A self-aligning bush in a small motor needs a part that presses it into its seat with 3 to 9 N, yet lets it tilt to follow the shaft. Take the casting's ledge as datum, a ring from 10.1 to 11.2 mm across: the bush is a 7 mm ball centred 2.0 mm below it, an oil felt of 9.9 mm ends level with it, and a 6 mm washer turning with the 3 mm shaft can come within 0.5 mm above it. The casting's rim can be pushed over the part's edge in four evenly spaced places, each 1.4 mm wide and reaching 0.35 mm over it; the place is oily and reaches 85 °C, and with two in each motor 600,000 are needed a year.

The room above the ledge is only 0.5 mm, so the spring must be almost flat. Hard stainless strip of 0.1 mm, stamped as a ring 11.1 mm across, needs no forming at all: the ball does the bending.

The 5.4 mm hole is smaller than the ball at that height, so the ball lifts the inner edge by 0.23 mm. The edge's top then stands about 0.33 mm above the ledge, clear of the washer.

Eight slits of 0.5 mm divide the ring into fingers, which bend separately and follow the ball as it tilts. Each slit ends in a 1 mm eye, which keeps a sharp notch out of the bent root. With the edge held down in four places only, I estimate 7 N in all, or 0.9 N a finger, to be measured with balls at both ends of their tolerance. Held down all round, the fingers would press about twice as hard, which is over the 9 N. The unbroken outer rim rests on the ledge, and the fingers also shut in the felt.

The part in OpenSCAD (millimetres):

```openscad
// Bearing spring.

$fn = 96;

clip_t = 0.1;
clip_in_r = 2.7;
clip_r = 5.55;
fingers = 8;
finger_gap = 0.5;
finger_root_r = 4.45;
finger_eye = 1;

module finger_slot() {
    translate([finger_root_r, 0])
        circle(d = finger_eye);
    translate([finger_root_r / 2, -finger_gap / 2])
        square([finger_root_r / 2, finger_gap]);
}

module clip() {
    linear_extrude(height = clip_t)
        difference() {
            circle(r = clip_r);
            circle(r = clip_in_r);
            for (i = [0 : fingers - 1])
                rotate(i * 360 / fingers)
                    finger_slot();
        }
}

clip();
```
